Design the planet gear for an electric vehicle's wheel drive. Three of them run between a sun of 18 teeth and a fixed ring of 126, all module 1.5 with straight teeth 20 mm wide; each turns 54 mm from the sun's axis on a needle bush, 26 mm outside and 20 mm long. Washers 35 mm across guide both faces, 20.6 mm apart. The motor's peak of 52 Nm is shared by the three. The gears run in oil, and 1,200 planets are needed a year.

To fill the space between sun and ring, the gear has (126 - 18) / 2 = 54 teeth and is 84 mm across. Neighbouring planets then pass with 9.5 mm between their tips.

Each mesh carries 52 / 0.0135 / 3 = 1,280 N. Against the small sun this gives a contact pressure of about 190 × 2.5 × √(1,280 / (20 × 27) × 4/3) = 850 MPa. That is high for steel that is only quenched and tempered, so the gear is 16MnCr5, case-hardened to 60 HRC.

It is a plain disc 20 mm wide with flat faces for the washers. Holes would save part of its 0.7 kg, but would add an operation and let it warp unevenly in hardening.

The teeth are hobbed before hardening. Afterwards the bore is ground to 25.99 mm, so that the needle bush sits tight and runs true.

The model, in FreeCAD:

```python
"""Planet. The z axis is the gear's own axis, 54 mm from the sun's; z is measured from the vehicle's centre plane, so the faces lie at 188 and 208."""

import math
import FreeCAD as App
import Part
from FreeCAD import Vector

N7 = 0.005
MODULE = 1.5
PLANET = 54
GEAR_Z = (188, 208)
PLANET_BLANK = [(13 - N7, 188), (42, 188), (42, 208), (13 - N7, 208)]


def broken(shape, size=0.5):
    """A turned shape with a lead-in chamfer on each circular edge."""
    return shape.makeChamfer(size, [e for e in shape.Edges if isinstance(e.Curve, Part.Circle)])


def turn_about_z(profile):
    points = [Vector(r, 0, z) for r, z in profile]
    face = Part.Face(Part.makePolygon(points + points[:1]))
    return face.revolve(Vector(0, 0, 0), Vector(0, 0, 1), 360)


def gear_face(module, teeth, play=0.08, tip=1.0, root=1.25):
    """Involute teeth of 20 degrees; one tooth lies on +x."""
    pitch, pressure = module * teeth / 2, math.radians(20)
    base, outer, inner = pitch * math.cos(pressure), pitch + module * tip, pitch - module * root
    middle = 0.6 * inner + 0.4 * outer

    def point(r, k, side):
        slant = math.acos(base / r)
        half = (math.pi / 2 - play / module) / teeth + math.tan(pressure) - pressure - math.tan(slant) + slant
        angle = 2 * math.pi * k / teeth + side * half
        return Vector(r * math.cos(angle), r * math.sin(angle), 0)

    edges = []
    for k in range(teeth):
        edges += [
            Part.Arc(point(inner, k, -1), point(middle, k, -1), point(outer, k, -1)).toShape(),
            Part.Arc(point(outer, k, -1), point(outer, k, 0), point(outer, k, 1)).toShape(),
            Part.Arc(point(outer, k, 1), point(middle, k, 1), point(inner, k, 1)).toShape(),
            Part.LineSegment(point(inner, k, 1), point(inner, k + 1, -1)).toShape(),
        ]
    return Part.Face(Part.Wire(edges))


def hobbed(blank, module, teeth, start, end):
    """Cuts the gaps between the teeth."""
    # The toothed prism runs 1 mm past both faces of the blank
    gear = gear_face(module, teeth, tip=1.05)
    gear.translate(Vector(0, 0, start - 1))
    return blank.common(gear.extrude(Vector(0, 0, end - start + 2)))


planet = broken(turn_about_z(PLANET_BLANK))
# Half a tooth round, so that the blank's seam falls in a gap
planet.rotate(Vector(0, 0, 0), Vector(0, 0, 1), 180 / PLANET)
planet = hobbed(planet, MODULE, PLANET, *GEAR_Z)

result = planet
Part.show(result)
```
